The horn turns a servo's rotation into push and pull on a wire pushrod. It should offer several pushrod radii, so that throw can be set in the field, and be cheap to replace after a crash.

It fits a steel spline with 25 teeth, 4.95 over the tips and 4.45 at the roots. Take the spline's top face as z 0; its top edge is chamfered 0.3. The servo's case lies at z -5.0 and must not be touched. An M2 × 5 screw with a head 4 across and 1.6 high enters the spline from above, where the thread is 5 deep.

Pushrod wires are 1.0 and 1.2 mm. Steady load is 20 N at 0.23 N m; a jammed surface raises the torque to 0.70 N m. The horn works outdoors from -10 to 45 °C. Annual quantity is 3,000.

0.23 N m and 20 N allow a radius of 11.5 at most, so the outer holes on the long arms are at 11.4. A stall then puts 61 N on the wire.

I mould the horn in PA6: it is tough, and cheap per piece. Four arms give a choice of throw. One long arm has four 1.1 holes for the 1.0 wire; the other has three of 1.3 for the 1.2 wire, and so has each short arm. Holes of the wires' own sizes would leave them no play to turn, and nothing for the mould's tolerance. The arms are 1.8 thick and taper outward. The long ones have a root radius of 4.6, which makes them 7.0 wide near the hub. A stall bends them there to about 61 × 6.4 / 14.5 = 27 MPa, and the steady load to a third of that. Moist PA6 yields at about 45 MPa at 23 °C but at only about 35 at 45 °C. With a root radius of 3.6 they would be 5.7 wide and a stall would bend them to 61 × 6.4 / 9.6 = 41 MPa, which on a hot day could leave a long arm bent. Fillets of 1.5 ease the corners between the arms.

The 7 mm hub reaches down to z -2.9, clear of the case by 2.1, and gives the spline its length. Its socket is moulded 0.05 tight and the screw draws it on. The screw seats at z 0.8, inside a low rim. One degree of draft lets arms and hub leave the mould.

The part in build123d (millimetres):

```python
"""Horn. Its origin is the underside of the arms, at z -0.7 from the spline's top face.

The constants in _Z are heights in the whole servo, where the spline's top face lies at 45.5.
"""

import math
from build123d import *

FINE_LEAD_IN = 0.1
SPLINE_D, SPLINE_ROOT_D, SPLINE_TEETH, SPLINE_LAND = 4.95, 4.45, 25, 0.08
SPLINE_TOP_Z = 45.5
SPLINE_CHAMFER, SPLINE_PRESS = 0.3, 0.05  # the horn is moulded tight, and its screw draws it on
HORN_TOP_Z, HORN_T, HORN_EDGE_R = 46.6, 1.8, 0.25
HUB_OUT_D, HUB_Z = 7, 42.6
HUB_BLEND_R = 0.5
LONG_ARM, LONG_ROOT_R, LONG_TIP_R = 13.5, 4.6, 1.7  # the root keeps a stall below the yield of warm, moist PA6
SHORT_ARM, SHORT_ROOT_R, SHORT_TIP_R = 11.3, 4.3, 2.2
ARM_BLEND_R = 1.5
RIM_D, RIM_H, HEAD_ROOM_D, HORN_SEAT_Z, HORN_BORE_D = 5.4, 0.4, 4.2, 46.3, 2.2
HORN_REACH = 11.4
HORN_HOLES = [(0, HORN_REACH, 1.6, 4, 1.1), (180, HORN_REACH, 2.6, 3, 1.3), (90, 9.3, 2.15, 3, 1.3), (270, 9.3, 2.15, 3, 1.3)]  # each hole is 0.1 wider than its wire
DRAFT = 1
ON_FLOOR = (Align.CENTER, Align.CENTER, Align.MIN)


def polar(r, angle):
    return r * math.cos(math.radians(angle)), r * math.sin(math.radians(angle))


def serration(under=0):
    """Section of the output spline, with a tooth on +X."""
    tip, root, pitch = (SPLINE_D - under) / 2, (SPLINE_ROOT_D - under) / 2, 360 / SPLINE_TEETH
    land = math.degrees(SPLINE_LAND / SPLINE_D)
    tooth = [(root, land - pitch / 2), (tip, -land), (tip, land), (root, pitch / 2 - land)]
    with BuildSketch(mode=Mode.PRIVATE) as section:
        Polygon(*[polar(r, angle + k * pitch) for k in range(SPLINE_TEETH) for r, angle in tooth], align=None)
    return section.sketch


def level(z):
    return Plane.XY.offset(z)


def arm_pair(reach, root_r, tip_r):
    """Two opposite tapered arms along X: straight flanks from a root circle to round tips."""
    centre = reach - tip_r
    normal = 90 - math.degrees(math.asin((root_r - tip_r) / centre))
    x, y = polar(tip_r, normal)
    waist = root_r / math.sin(math.radians(normal))
    with BuildSketch(mode=Mode.PRIVATE) as arms:
        with BuildLine():
            for side in (1, -1):
                Polyline((side * (centre + x), side * y), (0, side * waist), (-side * (centre + x), side * y))
                ThreePointArc((-side * (centre + x), side * y), (-side * reach, 0), (-side * (centre + x), -side * y))
        make_face()
    return arms.sketch


z0 = HORN_TOP_Z - HORN_T
with BuildPart() as horn:
    with BuildSketch() as cross:
        add(arm_pair(LONG_ARM, LONG_ROOT_R, LONG_TIP_R))
        add(arm_pair(SHORT_ARM, SHORT_ROOT_R, SHORT_TIP_R), rotation=90)
        fillet(cross.vertices().sort_by_distance((0, 0, 0))[:4], ARM_BLEND_R)
    extrude(amount=HORN_T, dir=(0, 0, 1), taper=DRAFT)
    fillet(horn.edges().group_by(Axis.Z)[-1], HORN_EDGE_R)
    # Hub, and the rim round the screw's head
    with BuildSketch():
        Circle(HUB_OUT_D / 2)
    extrude(amount=HUB_Z - z0, taper=DRAFT)
    fillet(horn.faces().filter_by(Plane.XY).sort_by(Axis.Z)[1].inner_wires()[0].edges(), HUB_BLEND_R)
    Cylinder(RIM_D / 2, HORN_T + RIM_H, align=ON_FLOOR)
    fillet(horn.edges().group_by(Axis.Z)[-1], HORN_EDGE_R)
    with Locations((0, 0, HORN_T + RIM_H)):
        CounterBoreHole(HORN_BORE_D / 2, HEAD_ROOM_D / 2, HORN_TOP_Z + RIM_H - HORN_SEAT_Z)
    # Socket for the 5 mm, 25 tooth servo spline
    with BuildSketch(level(HUB_Z - z0)):
        add(serration(SPLINE_PRESS))
    extrude(amount=SPLINE_TOP_Z - HUB_Z, mode=Mode.SUBTRACT)
    with Locations((0, 0, HUB_Z - z0)):
        Cone(SPLINE_D / 2 + FINE_LEAD_IN, SPLINE_D / 2 - SPLINE_CHAMFER, SPLINE_CHAMFER + FINE_LEAD_IN, align=ON_FLOOR, mode=Mode.SUBTRACT)
    for angle, outermost, pitch, count, d in HORN_HOLES:
        with Locations(*[polar(outermost - k * pitch, angle) for k in range(count)]):
            Hole(d / 2)

result = horn.part
```
